- Carries a drone's tilting motor and turns it through 105°. Distances run along the shaft from the nacelle's middle, the same to both sides.
- Two ball bearings, 4 mm bore and 4 mm wide, with inner faces at 10.6 mm. Outside each lies a 2 mm spacer.
- Two flat cheeks, 4 mm thick, from 16.6 to 20.6 mm, hold the motor between them. Their openings are cut to suit the shaft. They must come off, and must not rock.
- A gear wheel between the bearings drives the shaft with up to 0.7 N m; its hub spans 0 to 6 mm on one side and is bored to suit.
- Motor thrust is 17 N, shared by both cheeks.
- Outdoors, no seals. 3,000 a year.

Three things meet on this shaft: a driven wheel, two bearings and two removable cheeks. It is turned from ground 303 bar, which resists damp and cuts cleanly. The middle stays at the bar's 5.5 mm, and the journals are 3.99 mm, a slip fit in the bearings. The shoulders at 10.6 mm set both bearings.

The last 4 mm of each end is milled to a 3.15 mm square to drive a cheek. With the torque shared, each square carries 0.35 N m at roughly 60 MPa.

A slip-fitted square would rattle, so each end has an M2 thread 6.5 mm deep. The shaft stops 0.2 mm short of the cheek's outer face. The end screw therefore draws cheek, spacer and inner ring against the shoulder and clamps the play out. A reamed 2 mm cross hole, 3 mm from the middle, pins the wheel through its hub.

The part in build123d (millimetres):

```python
"""Tilt shaft. A square at each end keys a cheek; the end screw draws cheek, spacer and inner ring against the shoulder."""

from build123d import *

M2_TAP_DRILL = 1.6
PIN_D = 2
BEARING_BORE = 4
BEARING_X = 10.6
GEAR_X = 6
HUB_L = 6
SHAFT_D = 5.5
JOURNAL_D = BEARING_BORE - 0.01
SHAFT_SQUARE = 3.15
SHAFT_SHORT = 0.2
SHAFT_TAP = 6.5
SHAFT_TAP_DRILL = 7.5
CHEEK_X = 16.6
CHEEK_T = 4
CUT = Mode.SUBTRACT


def at_z(z):
    """Sketch plane (x, y); a positive depth goes up."""
    return Plane.XY.offset(z)


def discs(plane, d, *centres):
    with BuildSketch(plane) as sketch:
        with Locations(*(centres or [(0, 0)])):
            Circle(d / 2)
    return sketch.sketch


def pin(start, way, d, length):
    return Solid.make_cylinder(d / 2, length, Plane(start, z_dir=way))


CHEEK_OUT, WHEEL_PIN_X = CHEEK_X + CHEEK_T, GEAR_X - HUB_L / 2
SHAFT_END = CHEEK_OUT - SHAFT_SHORT

with BuildPart() as part:
    extrude(discs(at_z(0), SHAFT_D), amount=BEARING_X)
    extrude(discs(at_z(0), JOURNAL_D), amount=SHAFT_END)
    chamfer(part.faces().sort_by(Axis.Z)[-1].edge(), 0.3)
    with BuildSketch(at_z(SHAFT_END)):
        Circle(SHAFT_D / 2)
        Rectangle(SHAFT_SQUARE, SHAFT_SQUARE, mode=CUT)
    extrude(amount=-CHEEK_T, mode=CUT)
    extrude(discs(at_z(SHAFT_END), 2), amount=-SHAFT_TAP, mode=CUT)
    extrude(discs(at_z(SHAFT_END), M2_TAP_DRILL), amount=-SHAFT_TAP_DRILL, mode=CUT)
    mirror(about=Plane.XY)
    add(pin((-SHAFT_D, 0, WHEEL_PIN_X), (1, 0, 0), PIN_D, 2 * SHAFT_D), mode=CUT)

result = part.part
```
